Needed: a connector for two round bars that cross at a right angle without touching, for a guard rail in a wet hall.

- Upright bar: 32 mm diameter; two of the six are tubes with a 3 mm wall, the other four are solid. Level bar: 20 mm diameter. Their centrelines pass 35 mm apart.
- The level bar runs through six connectors in a row and is pushed in from one end, so it must pass right through.
- Heights are set on site, and the connector has to hold anywhere along either bar.
- It must not slip under 500 N along either bar.
- Six per machine, 150 a year. Fitters carry hexagon keys.

A solid block with two crossed bores does this in one piece, with no loose halves to drop. I make it from 6061-T6 aluminium, 85 x 50 x 50, which machines quickly and doesn't rust.

The bores are 32.25 and 20.25, so that bars slide through by hand even with six blocks in a row. With 35 between centres, 8.75 mm of metal stays between the bores, and the outer walls at both ends are 11.9.

An M8 set screw enters from each end, one for each bar. Those 11.9 mm walls give the threads 1.5 diameters of engagement, which aluminium needs. At 10 N m a screw presses with about 6 kN. Friction at its tip and at the opposite side of the bore, at 0.15, holds about 1.9 kN against the 500 N asked. On the two tubes 6 kN could dent the 3 mm wall, so the screws that press on them get only 5 N m: about 3 kN, which still holds 0.9 kN. Loosening one screw frees one bar and leaves the other fast.

CAD program (build123d, mm):

```python
"""Stay clamp."""

from build123d import *

RIGHT = (1, 0, 0)
LEFT = (-1, 0, 0)
BACK = (0, 1, 0)
UP = (0, 0, 1)
STANDING = (Align.CENTER, Align.CENTER, Align.MIN)
PITCH = {5: 0.8, 6: 1, 8: 1.25, 10: 1.5, 12: 1.75, 14: 2, 16: 2, 20: 2.5, 24: 3}  # ISO 261 coarse


def flat(w, h):
    return {"type": "rect", "w": w, "h": h}


def bar(d):
    return {"type": "round", "d": d}


def pipe(d, wall):
    return {"type": "tube", "d": d, "wall": wall}


LEG = pipe(32, 3)
STAY = bar(20)
STAY_OFFSET = 35
STAY_CLAMP = flat(85, 50)
CLAMP_BLOCK_H = 50
HOLES = []  # a list of the drilled and tapped holes


def stock(section):
    """The cross-section of a bar, tube or channel."""
    with BuildSketch() as shape:
        if "d" in section:
            Circle(section["d"] / 2)
            if "wall" in section:
                Circle(section["d"] / 2 - section["wall"], mode=Mode.SUBTRACT)
        elif section["type"] == "box":
            w, h, wall, r = (section[k] for k in ("w", "h", "wall", "r"))
            RectangleRounded(w, h, r)
            RectangleRounded(w - 2 * wall, h - 2 * wall, r - wall, mode=Mode.SUBTRACT)
        elif section["type"] == "channel":
            Rectangle(section["w"], section["h"], align=(Align.CENTER, Align.MIN))
            with Locations((0, section["wall"])):
                Rectangle(section["w"] - 2 * section["wall"], section["h"], align=(Align.CENTER, Align.MIN), mode=Mode.SUBTRACT)
        else:
            Rectangle(section["w"], section["h"])
    return shape.sketch


def at(origin, z=UP, x=None):
    """A place whose Z points along z."""
    return Location(Plane(origin=origin, z_dir=z, x_dir=x or (BACK if z[0] else RIGHT)))


def pierce(d, points, way=UP, depth=60):
    """Round openings that start at the points."""
    with Locations(*[at((*p, 0)[:3], way) for p in points]):
        Cylinder(d / 2, depth, align=STANDING, mode=Mode.SUBTRACT)


def drill(d, points, way=UP, depth=60, **more):
    """Drilled holes that go right through their wall."""
    pierce(d, points, way, depth)
    HOLES.extend({"at": (*p, 0)[:3], "along": way, "d": d, "depth": depth, **more} for p in points)


def tap(d, points, way=UP, depth=60, pitch=None):
    """Tapped holes that go right through their wall."""
    drill(d, points, way, depth, pitch=pitch or PITCH[d])


section = STAY_CLAMP
offset = STAY_OFFSET
rod = STAY

with BuildPart() as clamp:
    extrude(stock(section), amount=CLAMP_BLOCK_H)
    leg, z = 28 - section["w"] / 2, CLAMP_BLOCK_H / 2
    drill(LEG["d"] + 0.25, [(leg, 0)], depth=CLAMP_BLOCK_H)
    drill(rod["d"] + 0.25, [(leg + offset, -section["h"] / 2, z)], BACK, section["h"])
    tap(8, [(-section["w"] / 2, 0, z)], RIGHT, 28 - LEG["d"] / 2 + 1)
    tap(8, [(section["w"] / 2, 0, z)], LEFT, section["w"] - 28 - offset - rod["d"] / 2 + 1)

result = clamp.part
```
